The gearmotor that turns a show dinosaur's head needs a mount on the neck's post.

- Datum: the gearmotor's shaft, x forward, y to the left.
- Gearbox: 55 mm spigot, 3 mm high; four M6 threads on a 65 mm circle at 45° to the axes. It hangs on one side, the crank turns on the other.
- Post: 50 mm square steel tube, parallel to the shaft. Its rear face is at x = 70, from y = 50 to 100.
- The motor, 63 mm in diameter, points to the left and passes behind the post.
- The crank's rod pushes and pulls along x with up to 750 N, 39 mm from the gearbox's face and up to 28 mm to either side of the shaft.
- Gearmotor: 2.6 kg.
- The mount stays on the post for life; the gearmotor must come off.
- Under a roof. 30 a year.

The post stands ahead of the shaft and to one side, so the plate is a square pad for the gearbox that widens toward the left and butts against the post's rear face. There it is welded along nearly the full 50 mm width.

A 6 mm plate of S355 alone would bear the load once, but not for life. The weld is 47 mm long. The rod's 750 N acts 36 mm from the plate's middle and would bend it at the weld: 27,000 / 282 = 96 MPa. The same force, up to 101.5 mm to the side of the weld's middle, would add 76,100 / 2,210 = 34 MPa. The rod pushes and pulls, so the stress would swing by 2 × 130 = 260 MPa. The toe of a fillet weld lasts two million swings of 80 MPa, but only 2,000,000 × (80 / 260)³ = 58,000 of these.

So a 6 mm rib, 40 mm high at the post and 105 mm long, stands on the crank's side at y = 56, welded to the plate and to the post's rear face. There it is close to the post's side wall; in the middle of the face the tube's wall would give under it. The crank's end reaches to y = 43 and clears the rib by 10 mm. Plate and rib together have a second moment of 101,000 mm⁴, and the rod then acts 25 mm from their common middle: 19,000 × 32 / 101,000 = 6 MPa in place of the 96. Even if the plate alone bore the other 34 MPa, the swing would be no more than 2 × 40 = 80 MPa. The root of a plain fillet bears only 36 MPa as often, so plate and rib are bevelled at the post and welded through.

The rib is this long for the plate's sake. It holds the tilting gearbox hardest at its ends, with 6 × 27,000 / 105² = 15 N/mm. Over the 25 mm between the screw heads and the rib, that bends the plate by 15 × 12.5 / 6 = 31 MPa, and the force along x adds 5 MPa: a swing of 2 × 36 = 72 MPa. A rib of 40 mm would press seven times as hard, and the plate would crack at its tail.

A 55.5 mm opening takes the spigot, which centres the gearbox. Four 6.6 mm holes let the screws come from the crank's side. The outline and the rib are laser cut, the screw holes are drilled in a jig, and the plate is painted with the neck. No bends are needed.

The model, in FreeCAD:

```python
"""Head motor plate."""

import math
import FreeCAD as App
import Part
from FreeCAD import Vector


def polar(radius, angle, centre=(0, 0)):
    return centre[0] + radius * math.cos(math.radians(angle)), centre[1] + radius * math.sin(math.radians(angle))


def heading(a, b):
    return math.degrees(math.atan2(b[1] - a[1], b[0] - a[0]))


PLATE = 6


def belt(*circles):
    """The outline of a belt laid anticlockwise round circles (x, y, radius); a negative radius is a hollow corner."""
    runs = []
    for a, b in zip(circles, circles[1:] + circles[:1]):
        outward = heading(a, b) - math.degrees(math.acos((a[2] - b[2]) / math.dist(a[:2], b[:2])))
        runs.append((outward, b, Vector(*polar(a[2], outward, a)), Vector(*polar(b[2], outward, b))))
    edges = []
    for (outward, corner, start, end), (next_outward, _, following, _) in zip(runs, runs[1:] + runs[:1]):
        turn = (next_outward - outward + 180) % 360 - 180
        middle = Vector(*polar(corner[2], outward + turn / 2, corner))
        edges.append(Part.LineSegment(start, end).toShape())
        edges.append(Part.Arc(end, middle, following).toShape())
    return Part.Face(Part.Wire(edges))


def plate(outline, thickness, holes=()):
    """A flat piece with round holes (x, y, diameter)."""
    part = outline.extrude(Vector(0, 0, thickness))
    for x, y, d in holes:
        part = part.cut(Part.makeCylinder(d / 2, thickness + 2, Vector(x, y, -1)))
    return part


CLEARANCE = {3: 3.4, 4: 4.5, 6: 6.6, 8: 9, 10: 11, 12: 13.5, 16: 18}
GEAR_CIRCLE, GEAR_SCREW, GEAR_SPIGOT = 65, 6, 55


def gear_screws(centre=(0, 0)):
    return [polar(GEAR_CIRCLE / 2, angle, centre) for angle in (45, 135, 225, 315)]


NECK_TUBE = 50
HEAD_DRIVE_X = -180


def motor_plate(outline):
    return plate(outline, PLATE, [(0, 0, GEAR_SPIGOT + 0.5), *((x, y, CLEARANCE[GEAR_SCREW]) for x, y in gear_screws())])


SHELF_BACK = 60
RIB_LENGTH, RIB_HEIGHT, RIB_TAIL, RIB_Y = 105, 40, 10, 56  # beside the post's side wall, clear of the crank; welded through at the post

front = -SHELF_BACK - NECK_TUBE - HEAD_DRIVE_X

mount = motor_plate(belt((-32, -32, 10), (32, -32, 10), (front - 3, 40, 3), (front - 3, 97, 3), (-32, 58, 10)))

rib_y = RIB_Y - PLATE / 2
rib = Part.Face(Part.makePolygon([
    Vector(front - RIB_LENGTH, rib_y, PLATE),
    Vector(front, rib_y, PLATE),
    Vector(front, rib_y, PLATE + RIB_HEIGHT),
    Vector(front - RIB_LENGTH, rib_y, PLATE + RIB_TAIL),
    Vector(front - RIB_LENGTH, rib_y, PLATE),
])).extrude(Vector(0, PLATE, 0))

ribbed = mount.fuse(rib).removeSplitter()

result = ribbed
Part.show(result)
```
